A folding bicycle's rear frame joins the seat tube, crank bearing shell and frame hinge. This part is its right half; a left half meets it on the bicycle's middle plane. Positions are from the crank axis on that plane.

- Seat tube: 60 mm across, its axis passing 46 mm behind and 59 mm below the datum, leaning back 16 degrees. Its top is 276 mm up.
- Bearing shell: 42 mm across, 68 mm long, centred on the datum.
- Hinge leaf: 55 mm wide and 82 mm high, its back face 103 mm ahead and its centre 232 mm up.
- A belt wheel runs 47 mm to the right of the middle plane; stay within 40 mm.
- Cables pass inside toward the hinge.
- Over bumps the hinge puts 650 N m of vertical bending into the two halves together.
- Outdoor use; 20,000 a year.

The shell stands 9.5 mm clear of the seat tube, so it needs support of its own. I make one forked piece: a beam from seat tube to hinge, and a brace from the beam down to the shell, with an open triangle between them. One tube can't fork like that, but a pressing can, and 20,000 a year pays for the tool.

I press it from 2 mm 6061 sheet in the soft T4 state and heat treat it to T6 after welding. It is 22 mm deep, which leaves 40 mm inside the pair for cables. The long edges have 14 mm radii. The ends stay open, cut to the seat tube and to the back of the leaf, and the shell passes through a 42 mm hole.

At the leaf the beam is 62 mm high. Half the moment on half the section is 325 N m / 2,880 mm³ = 113 MPa, against a yield strength of about 240 for T6, so one hard bump won't bend it. But bumps repeat, and welded aluminium can crack from repeated stress far below its yield strength. This sum doesn't show that the weld at the leaf lasts; a fatigue test of the welded frame must show it before the press tool is made.

The model, in FreeCAD:

```python
"""Rear beam right. Half of the rear beam with its brace."""

from math import hypot
import FreeCAD as App
import Part
from FreeCAD import Vector

SEAT_TILT = 16
BRACKET, SEAT_FOOT, HINGE_AT = (420, 0, 295), (374, 0, 236), (540, 0, 527)
SEAT_TUBE_D = 60
SHELL_D = 42
BEAM_HALF = 22
BEAM_WALL = 2
BEAM_EDGE = 14
REAR_OUTLINE = [(560, 562), (345, 525, 45), (295, 566), (335, 422), (356, 463, 40), (459, 488, 22), (408, 335, 18),
                (358, 348), (382, 264), (440, 264, 28), (498, 489, 25), (560, 500)]
REAR_ENDS = [(315, 494), (370, 306), (560, 531)]  # middles of the ends, which stay sharp
LEAF_T = 17


def round_side(body, r):
    """Rounds the outer side of a beam half, but not across its ends."""
    def is_end(e):
        c = e.CenterOfMass
        return any(hypot(c.x - x, c.z - z) < 10 for x, z in REAR_ENDS)

    side = min(body.Faces, key=lambda f: f.CenterOfMass.y)
    return body.makeFillet(r, [e for e in side.Edges if not is_end(e)])


# The beam in side view, with its corners rounded
points = [Vector(p[0], 0, p[1]) for p in REAR_OUTLINE]
block = Part.Face(Part.makePolygon(points + points[:1])).extrude(Vector(0, -BEAM_HALF, 0))
for x, z, r in [p for p in REAR_OUTLINE if len(p) == 3]:
    corner = Vector(x, -BEAM_HALF / 2, z)
    edge = min(block.Edges, key=lambda e: e.CenterOfMass.distanceToPoint(corner))
    block = block.makeFillet(r, [edge])

# The inside of the pressed sheet
open_side = max(block.Faces, key=lambda f: f.CenterOfMass.y)
inside_wire = open_side.OuterWire.makeOffset2D(-BEAM_WALL)
inside = Part.Face(inside_wire).extrude(Vector(0, -(BEAM_HALF - BEAM_WALL), 0))

beam = round_side(block, BEAM_EDGE).cut(round_side(inside, BEAM_EDGE - BEAM_WALL))

# Room for the hinge leaf and the bracket shell
hinge_room = Part.makeBox(100, 200, 400, Vector(HINGE_AT[0] - LEAF_T, -100, HINGE_AT[2] - 200))
shell_room = Part.makeCylinder(SHELL_D / 2, 60, Vector(*BRACKET) - Vector(0, 30, 0), Vector(0, 1, 0))
beam = beam.cut(hinge_room).cut(shell_room)

# In the coordinates of the seat tube that it is welded to
seat_tube = Part.makeCylinder(SEAT_TUBE_D / 2, 1000, Vector(0, 0, -500))
result = (
    beam.translated(Vector(*[-c for c in SEAT_FOOT]))
    .rotated(Vector(0, 0, 0), Vector(0, 1, 0), SEAT_TILT)
    .cut(seat_tube)
)
Part.show(result)
```
